Inside a 230 V cable plug, this piece holds three contacts. Datum: centre of the plug's open rim, z into the plug, x toward the cable.

- Housing: 24.3 mm square inside, narrowing 0.6° a side. The cable's hole, 12.6 mm across, is in the +x wall at z = 15.5. A 6.4 mm boss round the central M3 screw ends at z = 14.5 and clamps the carrier.
- Blades 6.3 x 0.8 mm enter to z = 10 at (0, ±9), live, and (-9, 0), earth.
- Contacts: 0.76 mm strip, 5.2 mm wide, pushed in from the boss side. Forks grip the blades; wire tabs lie at z = 16, from 5.6 to 10.8 mm off centre. For the blade at (0, 9), the strip stands at x = -2.5 to -1.74, with a 0.3 mm barb on the edge nearer the centre, and the tab's M2.5 wire screw, at (1.5, 8.2), ends at z = 12.7. The other two contacts are the same, turned 90° and 180° about z.
- Live tabs must be screened from the screw and from earth.
- It stays in the housing without the screw, and a screwdriver gets it out.
- Must not feed a fire. 100,000 a year.

Live parts call for a flame-retardant insulator that can also flex, so it is PA6-GF30 of grade V0, injection moulded.

Three slotted towers surround the forks, 1.05 to 1.2 mm thick at their thinnest, under a 2 mm roof at 14.5 mm that carries the tabs and takes the boss. As drawn, each tower keeps a solid lump of 6.2 x 3.9 mm between its blade's slot and the hollow round the screw, which would sink and cool slowly. Before the mould is made, each lump must be cored from the rim side, 3.8 x 1.5 mm and up to z = 11, which leaves walls of about 1.2 mm above the funnels. The roof's slots are slightly tight on the strip, with room for a barb to catch beneath. Funnels of 0.6 mm lead the blades in.

On the roof a collar, 3 mm high, surrounds the boss, and two ribs part the live tabs from earth.

To stay in the housing, an arm clicks over the lower edge of the cable's hole, which saves a window in the wall. It is 1.1 mm thick, about 8 mm long and catches 0.45 mm, so it bends to a strain of about 1.1%. Its sides taper 4° for the steel that reaches up beneath the barb. The barb's underside is flat, so levering alone won't free it: with the cable's seal drawn back, a screwdriver through the cable's hole presses the barb inward and toward the rim. A notch in the 24 mm square floor then takes the screwdriver to lift the carrier out.

CAD program (FreeCAD, mm):

```python
"""Contact carrier."""

import math

import FreeCAD as App
import Part
from FreeCAD import Vector

DRAFT = 0.6
SLOPE = math.tan(math.radians(DRAFT))
SMALL_SCREW = 2.5
BLADE_PITCH = 18
PLUG_W = 27.5
PLUG_WALL, BOSS_D = 1.6, 6.4
SCREW_HOLE_D = 3.3
CARRIER_W, CARRIER_H, CARRIER_FLOOR, CARRIER_ROOF, CARRIER_WALL = 24, 14.5, 1.6, 2, 1.2
POCKET_W, BLADE_SLOT, CONTACT_W, CONTACT_Y, CONTACT_PRESS, BARB = 7, 1.4, 5.2, 8.2, 0.08, 0.3
FUNNEL = 0.6  # at the slots' mouths
BARRIER_BORE, BARRIER_T, BARRIER_H = BOSS_D + 0.5, 0.9, 3  # a collar and two ribs part the live terminals from the plug's screw and from earth
LATCH_W, LATCH_T, LATCH_Z, LATCH_CATCH = 5, 1.1, 9.8, 0.45  # an arm of the carrier clicks over the lower edge of the cable's hole, so the housing needs no window
LATCH_X, LATCH_TAPER = CARRIER_W / 2 - 0.2, 4  # the arm widens toward its root by this angle a side
LATCH_ROOT_W = LATCH_W + 2 * (LATCH_Z - CARRIER_FLOOR) * math.tan(math.radians(LATCH_TAPER))
PRY_X, PRY_W, PRY_DEPTH = 7.5, 3.5, 1.2  # a notch for a screwdriver
CONTACT_T = 0.76
FORK_X = -2.5
TERMINAL_X = 1.5
CHIMNEY_W = 2 * (CONTACT_Y - CONTACT_W / 2 - CARRIER_WALL)
CONTACT_TURNS = (0, 90, 180)  # pole 1, earth, pole 2
Z_AXIS = Vector(0, 0, 1)


def at_contacts(shape):
    """Copies of a shape at the three contacts."""
    return [shape.rotated(Vector(), Z_AXIS, turn) for turn in CONTACT_TURNS]


def rounded_square(width, radius, z):
    """A centred square wire with round corners."""
    half, flat = width / 2, width / 2 - radius
    middle = flat + radius * math.sqrt(0.5)
    side = Part.LineSegment(Vector(half, -flat, z), Vector(half, flat, z)).toShape()
    corner = Part.Arc(Vector(half, flat, z), Vector(middle, middle, z), Vector(flat, half, z)).toShape()
    return Part.Wire([edge.rotated(Vector(), Z_AXIS, turn) for turn in (0, 90, 180, 270) for edge in (side, corner)])


def drafted(points, z, height, draft):
    """A prism that narrows upward, on a counterclockwise outline with square corners.

    The inner corners become cones with their tips at the foot.
    """
    inset = height * math.tan(math.radians(draft))
    up = Vector(0, 0, height)
    feet = [Vector(x, y, z) for x, y in points]
    faces = [Part.Face(Part.makePolygon(feet + feet[:1]))]
    arcs, ends, starts = [], [], []
    for before, foot, after in zip(feet[-1:] + feet[:-1], feet, feet[1:] + feet[:1]):
        arriving, leaving = (foot - before).normalize(), (after - foot).normalize()
        shift_1 = Vector(-arriving.y, arriving.x, 0) * inset
        shift_2 = Vector(-leaving.y, leaving.x, 0) * inset
        if arriving.cross(leaving).z > 0:
            end = start = foot + up + shift_1 + shift_2
            arcs.append([])
        else:
            end, start = foot + up + shift_1, foot + up + shift_2
            middle = foot + up + (shift_1 + shift_2).normalize() * inset
            arcs.append([Part.Arc(end, middle, start).toShape()])
            faces.append(Part.LineSegment(foot, start).toShape().revolve(foot, Z_AXIS, 90))
        ends.append(end)
        starts.append(start)
    rim = []
    for i in range(len(feet)):
        j = (i + 1) % len(feet)
        rim += arcs[i] + [Part.LineSegment(starts[i], ends[j]).toShape()]
        faces.append(Part.Face(Part.makePolygon([feet[i], feet[j], ends[j], starts[i], feet[i]])))
    faces.append(Part.Face(Part.Wire(rim)))
    shell = Part.makeShell(faces)
    shell.sewShape()
    return Part.makeSolid(shell)


def barrier_outline(inset, z):
    """The collar's outside with its two ribs, drawn in by inset."""
    r = BARRIER_BORE / 2 + BARRIER_T - inset
    near, far = (BARRIER_BORE - BARRIER_T) / 2 + inset, (BARRIER_BORE + BARRIER_T) / 2 - inset
    end = CONTACT_Y + CONTACT_W / 2 - inset
    near_root, far_root = math.sqrt(r**2 - near**2), math.sqrt(r**2 - far**2)
    rib_1 = [Vector(-near, near_root, z), Vector(-near, end, z), Vector(-far, end, z), Vector(-far, far_root, z)]
    rib_2 = [Vector(-near_root, -near, z), Vector(-end, -near, z), Vector(-end, -far, z), Vector(-far_root, -far, z)]
    edges = [Part.LineSegment(a, b).toShape() for a, b in zip(rib_1, rib_1[1:])]
    edges.append(Part.Arc(rib_1[-1], Vector(-r, 0, z), rib_2[0]).toShape())
    edges += [Part.LineSegment(a, b).toShape() for a, b in zip(rib_2, rib_2[1:])]
    edges.append(Part.Arc(rib_2[-1], Vector(r, 0, z), rib_1[0]).toShape())
    return Part.Wire(edges)


def make_latch():
    """The carrier's tapered arm, with its barb toward +x."""
    back, tip = LATCH_X - LATCH_T, PLUG_W / 2 - PLUG_WALL - SLOPE * LATCH_Z + LATCH_CATCH
    points = [(back - 0.5, CARRIER_FLOOR), (LATCH_X, CARRIER_FLOOR), (LATCH_X + SLOPE * LATCH_Z, LATCH_Z), (tip, LATCH_Z), (tip, LATCH_Z + 0.3),
              (LATCH_X, LATCH_Z + 1.5), (back + 0.3, LATCH_Z + 1.5), (back, CARRIER_FLOOR + 0.5)]
    profile = [Vector(x, -LATCH_ROOT_W, z) for x, z in points]
    arm = Part.Face(Part.makePolygon(profile + profile[:1])).extrude(Vector(0, 2 * LATCH_ROOT_W, 0))
    root = LATCH_ROOT_W / 2
    top = root - CARRIER_H * math.tan(math.radians(LATCH_TAPER))
    trapezoid = Part.makePolygon([
        Vector(0, -root, CARRIER_FLOOR), Vector(0, root, CARRIER_FLOOR),
        Vector(0, top, CARRIER_FLOOR + CARRIER_H), Vector(0, -top, CARRIER_FLOOR + CARRIER_H),
        Vector(0, -root, CARRIER_FLOOR)])
    return arm.common(Part.Face(trapezoid).extrude(Vector(CARRIER_W, 0, 0)))


tower_w, latch = POCKET_W + 2 * CARRIER_WALL, make_latch()

# floor
floor = Part.Face(rounded_square(CARRIER_W, 1, 0)).extrude(Vector(0, 0, CARRIER_FLOOR))
floor = floor.cut([
    Part.makeBox(PRY_W, 2 * PRY_DEPTH, CARRIER_FLOOR + 2, Vector(PRY_X - PRY_W / 2, CARRIER_W / 2 - PRY_DEPTH, -1)),
    Part.makeBox(LATCH_T, LATCH_ROOT_W, CARRIER_FLOOR + 2, Vector(LATCH_X, -LATCH_ROOT_W / 2, -1)),
])

# chimney and towers
c, t, w = CHIMNEY_W / 2 + CARRIER_WALL, tower_w / 2, CARRIER_W / 2
towers = drafted(
    [(c, -c), (c, c), (t, c), (t, w), (-t, w), (-t, c), (-c, c), (-c, t),
     (-w, t), (-w, -t), (-c, -t), (-c, -c), (-t, -c), (-t, -w), (t, -w), (t, -c)],
    CARRIER_FLOOR, CARRIER_H - CARRIER_FLOOR, DRAFT)

# barrier
barrier = Part.makeLoft([barrier_outline(0, CARRIER_H), barrier_outline(SLOPE * BARRIER_H, CARRIER_H + BARRIER_H)], True, True)
barrier = barrier.cut(Part.makeCone(BARRIER_BORE / 2, BARRIER_BORE / 2 + SLOPE * BARRIER_H, BARRIER_H, Vector(0, 0, CARRIER_H)))

carrier = floor.fuse(towers).fuse(barrier).fuse(latch).removeSplitter()

# funnels
x, y = POCKET_W / 2 + FUNNEL, BLADE_SLOT / 2 + FUNNEL
middle = BLADE_PITCH / 2
funnel = drafted([(-x, middle - y), (x, middle - y), (x, middle + y), (-x, middle + y)], 0, FUNNEL + 0.1, 45)
carrier = carrier.cut(at_contacts(funnel))

# chimney's inside and pockets
depth = CARRIER_H - CARRIER_ROOF
inset = SLOPE * depth
chimney = Part.makeLoft([rounded_square(CHIMNEY_W, 1, 0), rounded_square(CHIMNEY_W - 2 * inset, 1 - inset, depth)], True, True)
fork_x = FORK_X + CONTACT_T / 2
x0, x1 = fork_x - (CONTACT_T + 0.5) / 2, fork_x + (CONTACT_T + 0.5) / 2
y0, y1 = CONTACT_Y - (CONTACT_W + 0.3) / 2, CONTACT_Y + (CONTACT_W + 0.3) / 2
p, s0, s1 = POCKET_W / 2, (BLADE_PITCH - BLADE_SLOT) / 2, (BLADE_PITCH + BLADE_SLOT) / 2
pocket = drafted(
    [(x0, y0), (x1, y0), (x1, s0), (p, s0), (p, s1), (x1, s1),
     (x1, y1), (x0, y1), (x0, s1), (-p, s1), (-p, s0), (x0, s0)],
    0, depth, DRAFT)
carrier = carrier.cut([chimney] + at_contacts(pocket))

# holes in the roof
slot_t, slot_w = CONTACT_T - CONTACT_PRESS / 2, CONTACT_W - BARB - CONTACT_PRESS
slot = Part.makeBox(slot_t, slot_w, CARRIER_ROOF, Vector(fork_x - slot_t / 2, CONTACT_Y + BARB / 2 - slot_w / 2, depth))
screw_hole = Part.makeCylinder(SCREW_HOLE_D / 2, CARRIER_ROOF, Vector(0, 0, depth))
carrier = carrier.cut([screw_hole] + at_contacts(slot))
terminal_hole = Part.makeCylinder(SMALL_SCREW / 2 + 0.1, CARRIER_ROOF + 1, Vector(TERMINAL_X, CONTACT_Y, depth - 1))
carrier = carrier.cut(at_contacts(terminal_hole))

result = carrier.removeSplitter()
Part.show(result)
```
